A thin board closes the rear of the compartments in a jewellery drawer. Its raw wood must not show or snag, and rings will knock against it. Design what covers it, for 3,000 drawers a year.

The board is 221.8 mm long, 21 mm high and 3 mm thick, and is cut with square edges. It stands upright on the drawer's lining, glued along its lower edge, so that edge stays bare. Its ends stand against the drawer's lined sides, with 0.1 mm to spare at each.

The compartments end at the board's front. A solid block stands behind it. Between the two there is 4.6 mm for the board and everything on it. The board is covered on the bench and lowered in from above.

Only the front and the top edge are in plain view, but a cloth that stopped at the top would leave a cut edge just where fingers pass. One strip of satin, 0.5 mm thick, is therefore folded over the top like a saddle and glued down both faces to the bottom. Its cut edges end at the lining.

It is as long as the board, 221.8 mm. The ends stay uncovered: they face the drawer's sides, and there is no room there for cloth.

Covered, the board is 4 mm thick and 21.5 mm high, which leaves 0.6 mm before the block for lowering it in. The fold is drawn with an outer radius of 1 mm and an inner one of 0.5 mm. The board's square corners would stand 0.2 mm into it, so the board's designer is asked to have both long top edges sanded to a radius of 0.5 mm before the cloth goes on. The model gives only the cloth, drawn to fit the rounded edges. The strip is a plain rectangle, cut flat and folded by hand, so it needs no stitching.

The model, in CadQuery:

```python
"""Cell back cover, drawn lying down: its height runs along y from the board's lower edge, and the board's rear face is at z = 0."""

import cadquery as cq

WIDTH = 264
SKIN = 0.5  # imitation leather and cloth
WALL, BOARD, THIN = 12, 6, 3  # stock sheets
FIT = 0.2
CORE_W = WIDTH - 2 * SKIN
INNER_W = CORE_W - 2 * WALL
GUIDE_T = 1
TRAY_PLAY = 0.5
TRAY_W = INNER_W - 2 * (GUIDE_T + TRAY_PLAY + SKIN)
TRAY_IN_W = TRAY_W - 2 * BOARD
TRAY_LINED = TRAY_IN_W - 2 * SKIN - FIT
DIVIDER_H = 21
length = TRAY_LINED
height = DIVIDER_H
thickness = THIN

board = (  # with its long top edges sanded round, as asked of its designer
    cq.Workplane("XY")
    .box(length, height, thickness, centered=(True, False, False))
    .edges("|X and >Y")
    .fillet(SKIN)
)
cloth = (
    cq.Workplane("XY", origin=(0, 0, -SKIN))
    .box(length, height + SKIN, thickness + 2 * SKIN, centered=(True, False, False))
    .edges("|X and >Y")
    .fillet(2 * SKIN)
    .cut(board)
)

result = cloth
```
